Something soft has to support the crown of a small airless tyre from inside. The rim's barrel is 49 mm across, between two ribs that are 51 mm across and 14 mm apart. The tyre's inside is 61.4 mm across at the crown. One wheel carries up to 24 N and rolls at up to 330 rpm, over cables now and then.

The piece goes on by hand before the tyre, over a 52 mm lip, and must stay put while the tyre is stretched on. It must turn with the rim. Nobody sees it. We use 4,000 a year and have no mould for it.

With no mould, a plain ring is the right shape: extruded foam tube, sawn to length. Foam stretches over the 52 mm lip and returns.

The bore is 47.5 mm, so on the 49 mm barrel the ring stays stretched by 3%. That holds it in place while the tyre goes on, and lets it turn with the rim without glue. The width is 14 mm, the full distance between the ribs, which also keep it from wandering sideways.

Outside it is 61.4 mm across when free, equal to the tyre's inside. Stretching it over the barrel pushes the outside out a little, so it presses lightly on the crown and leaves no gap to close before it starts to carry. How far it sinks under 24 N depends on the grade of foam, which has to be tried with the tyre.

CAD program (build123d, mm):

```python
"""Tyre insert."""

from build123d import *

TYRE_D = 67
TREAD_DEPTH = 1
CARCASS_T = 1.8
INSERT_W, INSERT_BORE = 14, 47.5  # stretched 3% over the barrel
INSERT_D = TYRE_D - 2 * (TREAD_DEPTH + CARCASS_T)

with BuildPart() as insert:
    Cylinder(INSERT_D / 2, INSERT_W)
    Hole(INSERT_BORE / 2)

result = insert.part
```
